Each pole of a two-phase stepper motor needs a winding; there are eight poles, so 240,000 windings a year. Datum: motor axis, x along the pole's middle, z = 0 at the steel stack's rear end; mm.
- Pole with its insulation: 9.5 wide at the ends, 10.1 at mid-length, 68.6 long over a 67 stack.
- In the slots, at the first layer: room from 20.6 to 25.1 from the axis at the ends, 20.9 to 24.8 at mid-length; neighbouring windings stand at 45° and must not touch.
- Over the stack's end: a circuit board's underside at z 6.2, 1 thick.
- Both ends go through 1.1 holes in that board, at (20.25, −2.4) and (21.16, −7.76).
- At 5 A: at least 75 ampere-turns, and at most 0.125 ohm.
- The wire is laid through a slot mouth 2.2 wide.

Seventy-five ampere-turns at 5 A need 15 turns. I draw sixteen, which give 80. I wind enamelled copper wire of 0.71 straight onto the pole with a needle, since the slot mouth is too narrow for a ready coil.

A coil takes about 2.66 m, so its resistance is 0.0172 × 2.66 / 0.396 = 0.116 ohm. Seventeen turns would come to 0.124 and leave nothing for the wire's tolerance.

The turns lie 0.77 apart in four layers of about four and a half turns. The top layer has fewer, spread over the same width. In the lower layers the wire moves a quarter pitch along the pole in each bend, so the straight legs stay parallel in the slot. Bends have a 1.2 radius at the wire's centre on the first layer.

The drawing leaves out the enamel. Copper of 0.75 would be about 0.8 thick with it, so the turns couldn't lie 0.77 apart: five side by side would take 4.0 mm, and the slot has 3.9 at mid-length. The 0.71 copper has thin enamel (grade 1) and is at most 0.77 over all, so five take 3.85.

Over the stack's end the coil stands 4.2 high, 2 below the board. About 1.5 mm stays free between neighbours. Both ends rise at the rear and finish at z 7.6, 0.4 above the board for soldering.

The part in build123d (millimetres):

```python
"""Coil."""

import math
from build123d import *

SHEET_T = 0.5
STATOR_SHEETS = 134  # nominal: each stack is gauged under the welding clamp, and sheets are added or taken off until it is within 0.25
STACK_L = STATOR_SHEETS * SHEET_T
WIRE_D, WIRE_PITCH = 0.71, 0.77  # bare copper, and room for its grade 1 enamel; 4 coils of 16 turns in series: 10.6 m and 0.46 ohm a phase
TURNS, LAYER_TURNS = 16, 4.5
COIL_IN, COIL_SIDE, COIL_END, COIL_R = 21.35, 5.45, 1.5, 1.2  # the first turn: radius, half width, height over the stack, bend
START_LEAD, START_ASIDE = 20.25, 2.4
LEAD_H = 7.6


def coil_legs():
    """The wire's straight legs as (start, end), round the pole on +x; z = 0 is the stack's middle. A quarter bend joins each to the next.
    The wire moves a quarter pitch along the pole in each bend, and turns back with each layer. The top layer has fewer turns, spread over the same width."""
    lead, end, passes = STACK_L / 2 + LEAD_H, STACK_L / 2 + COIL_END, round(2 * LAYER_TURNS)
    straight, flat = end - COIL_R, COIL_SIDE - COIL_R
    top, top_gaps = divmod(2 * TURNS - 1, passes)
    middle = START_LEAD + WIRE_PITCH / 2
    legs = [((START_LEAD, -START_ASIDE, lead), (START_LEAD, -START_ASIDE, end + COIL_R)), ((middle, COIL_R - START_ASIDE, end), (middle, flat, end))]
    radius = COIL_IN
    for n in range(2 * TURNS):
        layer, way = n // passes, 1 - 2 * (n % 2)
        built = layer * WIRE_PITCH
        side, over = way * (COIL_SIDE + built), -way * (end + built)
        if n == 2 * TURNS - 1:
            legs.append(((radius, side, way * straight), (radius, side, lead)))
            break
        legs.append(((radius, side, way * straight), (radius, side, -way * straight)))
        shift = WIRE_PITCH / 4 * ((passes - 1) / top_gaps if layer == top else 1)
        radius += shift * (-1) ** layer
        next_layer = (n + 1) // passes
        legs.append(((radius, way * flat, over), (radius, -way * (flat + (next_layer - layer) * WIRE_PITCH), over)))
        radius += shift * (-1) ** next_layer
        if n + 1 == top * passes:  # the top layer begins further in, clear of the slot's bottom
            radius -= WIRE_PITCH / 4
    return [(Vector(start), Vector(finish)) for start, finish in legs]


legs = coil_legs()
with BuildPart() as coil:
    with BuildLine() as wire:
        for (start, end), (following, finish) in zip(legs, legs[1:]):
            before, after, step = (end - start).normalized(), (finish - following).normalized(), following - end
            angles = [math.radians(angle) for angle in range(0, 91, 15)]
            helix = [end + (before * math.sin(a) + after * (1 - math.cos(a))) * abs(step.Z) + (step.X * 2 * a / math.pi, 0, 0) for a in angles]
            Line(start, end)
            Spline(*helix, tangents=(before, after))
        Line(*legs[-1])
    with BuildSketch(Plane(legs[0][0], z_dir=(0, 0, -1))):
        Circle(WIRE_D / 2)
    sweep(path=wire.line)

result = coil.part
```
